- Pocket that holds a motor drive's operator panel. The panel must click in, stay put while keys are pressed, and pull out by hand.
- Datum: centre of the panel's back face; y up, z forwards, mm.
- Panel: 85 × 131 × 18. Each side has notches 10.5 long at y ±36, from z 9 to z 12. Its plug sits at (0, 4) in a 26 × 10 opening.
- Support: four posts end at (±32, ±46), z −6, for 2.9 tapping screws.
- Front cover: inner face at z 15.5. Its top wall is missing over the panel's width, down to z −15, and this part must fill that gap.
- With the panel out, no 12.5 ball may get through.
- Flame-retardant, indoor use.
- Needed: 20,000 a year.

Pressing a key pushes the panel backwards, so a 2.5 mm floor takes that load directly and the catches only keep the panel from falling out. The screw heads sink into wells below the floor and leave the panel a flat seat.

Four arms in the side walls carry beads that drop into the panel's notches. Each bead slopes both ways, so the panel pushes in and also pulls out. An arm bends 0.6 mm at 9.4 mm above the floor, and is about 1.3 mm thick there: 3 × 1.3 × 0.6 / (2 × 9.4²) = 1.3% strain. PC-ABS takes that for occasional use.

The beads are undercuts. Openings in the floor beneath them let the mould's core form their undersides, so no slides are needed.

The plug's opening is 26 × 11.5 mm, which passes the plug but not the ball. The lower wall is 78 mm long and unbroken, from x −39 to x 39, because two walls with a 14 mm gap between them would let the ball through. It leaves openings of only about 6 mm at the corners and 1 mm under the cover. A 2 mm apron at the top edge runs back to z −14.8 and fills the gap in the cover. The other walls end 1 mm behind the cover's inner face.

The model, in CadQuery:

```python
"""Keypad holder."""

from math import radians, tan
import cadquery as cq


def both(x, *ys):
    """Places left and right of the centre line."""
    return [(side * x, y) for y in ys for side in (-1, 1)]


COVER_D = 33
WALL = 2.5
DRAFT = 0.6
PLAY = 0.2
M3_HOLE = 3.6
WELL_D = 7
WELL_WALL = 1.8
PAD_W = 85
PAD_H = 131
PAD_D = 18
PAD_SPLIT = 9
SOCKET_Y = 4
HOLDER_SCREWS, HOLDER_WELL, CATCHES, CATCH_W = both(32, -46, 46), 3.5, (-36, 36), 12


def rounds(places, d, start, end, draft=0):
    """Round bosses or holes."""
    return (
        cq.Workplane("XY", origin=(0, 0, start))
        .pushPoints(places)
        .circle(d / 2)
        .extrude(end - start, taper=draft)
    )


def blocks(places, w, h, start, end, draft=0):
    """Rectangular pads or windows."""
    return (
        cq.Workplane("XY", origin=(0, 0, start))
        .pushPoints(places)
        .rect(w, h)
        .extrude(end - start, taper=draft)
    )


CENTRE = [(0, 0)]


def wells(body, places, mouth, end, hole, floor=WALL, d=WELL_D):
    """Hollow posts, open at one end, with a screw hole in the floor at the other."""
    bore = d + 2 * abs(end - mouth) * tan(radians(1))
    return (
        body.union(rounds(places, bore + 2 * WELL_WALL, mouth, end, 1))
        .cut(rounds(places, bore, mouth, end + (floor if end < mouth else -floor), 1))
        .cut(rounds(places, hole, mouth, end))
    )


POCKET_X, CATCH_REACH = PAD_W / 2 + PLAY, 0.8

# Openings in the holder's floor, under its beads.
bead_windows = blocks(
    both(POCKET_X, *CATCHES), 8, CATCH_W - 0.4, -WALL, PAD_SPLIT + 0.5, 3
).intersect(blocks(CENTRE, 2 * POCKET_X + 0.6, PAD_H, -WALL, PAD_D, DRAFT))

wall, height = 1.6, PAD_D - WALL - 1
side = POCKET_X + wall / 2

plate = cq.Sketch().rect(PAD_W + 6, PAD_H).vertices().fillet(2)
holder = (
    cq.Workplane("XY", origin=(0, -3, -WALL))
    .placeSketch(plate)
    .extrude(WALL, taper=1)
    .union(blocks([(0, PAD_H / 2 - 3)], PAD_W, 6, -WALL, 0))
    .union(blocks([(0, PAD_H / 2 - 1)], PAD_W, 2, -WALL, PAD_D - COVER_D + PLAY, DRAFT))  # closes the gap in the cover's top wall
    .union(blocks([(0, -PAD_H / 2 - PLAY - wall / 2)], 78, wall, 0, height, DRAFT))  # unbroken, to keep the ball out
    .union(blocks(both(side, 0), wall, 54, 0, height, DRAFT))
    .union(blocks(both(side, -53, 53), wall, 16, 0, height, DRAFT))
    .union(blocks(both(side, *CATCHES), wall, CATCH_W, 0, PAD_SPLIT + 3, DRAFT))  # spring arms
    .cut(bead_windows)
)

# their beads slope both ways, so that the keypad pulls out
bead = (
    cq.Workplane("XZ", origin=(POCKET_X, 0, PAD_SPLIT))
    .polyline([(0.3, -0.35), (0.3, 2.9), (-CATCH_REACH, 0.8), (-CATCH_REACH, 0.42)])
    .close()
    .extrude(CATCH_W / 2 - 1, both=True)
)
for y in CATCHES:
    beads = bead.translate((0, y, 0))
    holder = holder.union(beads).union(beads.mirror("YZ"))

holder = wells(holder, HOLDER_SCREWS, 0, -WALL - HOLDER_WELL, M3_HOLE, 2)
socket = blocks([(0, SOCKET_Y)], 26, 11.5, -WALL, 0).edges("|Z").fillet(2)
holder = holder.cut(socket)  # passes the plug, but no finger

result = holder
```
